- Undriven outer side of a walking robot's shin, on each leg; the servos drive the inner side.
- Datum: knee axis; y back, z up.
- Bushes of 5.55 mm outside diameter at the knee (0, 0) and the ankle (0, −73.5). The knee turns 125° in all, the ankle 60° each way.
- A brace between the two sides has M2 threads at (−12, −26), (−3.5, −21) and (6, −26).
- Keep clear: everything behind y = 9 and above z = −14, where the knee servo's cable passes in a squat.
- Load on each bearing: half the robot's 21 N, plus 1.3 N·m of ankle roll over the 50 mm between the sides; 36 N together.
- 400 a year, left and right.

Two bearings and three screws in one plane need only a flat plate. Laser-cut 5052 aluminium, 1.2 mm thick, is enough, and with no folds or threads the same piece serves either leg.

The plate is widest round the brace's screws and tapers to 10 mm below the ankle. The weakest section goes through the ankle hole. There 12.4 mm of width less the 5.5 mm hole leaves 8.3 mm², and 36 N makes about 4 MPa. Just over 2 mm of metal remains beside each bush.

Behind the knee the edge steps in to y = 9, down to the brace. This leaves the knee servo's cable its space when the knee folds.

CAD program (OpenSCAD, mm):

```openscad
// Outer shin plate.

$fn = 96;

T = 1.2;
CLEAR = 2.2;
PIVOT_HOLE = 5.5;
SHIN = 73.5;
SHIN_SCREWS = [[-12, -26], [-3.5, -21], [6, -26]];
SHIN_BRIDGE_Z = -15.5;
SHIN_BRIDGE_BACK = 9;

function xy(c) = [c[0], c[1]];
function unit(v) = v / norm(v);

// Points of the arc of radius r that rounds corner p between a and b.
function fillet(a, p, b, r) =
    let (
        u = unit(a - p),
        v = unit(b - p),
        half = acos(u * v) / 2,
        centre = p + unit(u + v) * r / sin(half),
        from = p + u * r / tan(half) - centre,
        start = atan2(from[1], from[0]),
        turn = sign(cross(-u, v)) * (180 - 2 * half),
        steps = ceil($fn * abs(turn) / 360)
    )
    [for (i = [0 : steps]) centre + r * [cos(start + turn * i / steps), sin(start + turn * i / steps)]];

// A polygon of corners [u, v, radius].
module outline(corners) {
    n = len(corners);
    polygon([
        for (i = [0 : n - 1])
            each fillet(xy(corners[(i + n - 1) % n]), xy(corners[i]), xy(corners[(i + 1) % n]), corners[i][2])
    ]);
}

module holes(diameter, places) {
    for (place = places)
        translate(place) circle(d = diameter);
}

relief = [[17, -20, 3], [SHIN_BRIDGE_BACK, SHIN_BRIDGE_Z, 2], [SHIN_BRIDGE_BACK, -2, 3]];  // clears the knee servo's cable in a full squat

module plate() {
    // Drawn in y and z.
    rotate([90, 0, 90])
        linear_extrude(T, center = true)
            difference() {
                outline(concat(
                    [[0, 7.5, 4.5], [-16, -10, 2], [-16, -28, 2], [-5, -39, 3],
                     [-5, -SHIN - 5.5, 3], [5, -SHIN - 5.5, 3], [17, -52, 3]],
                    relief
                ));
                holes(PIVOT_HOLE, [[0, 0], [0, -SHIN]]);
                holes(CLEAR, SHIN_SCREWS);
            }
}

plate();
```
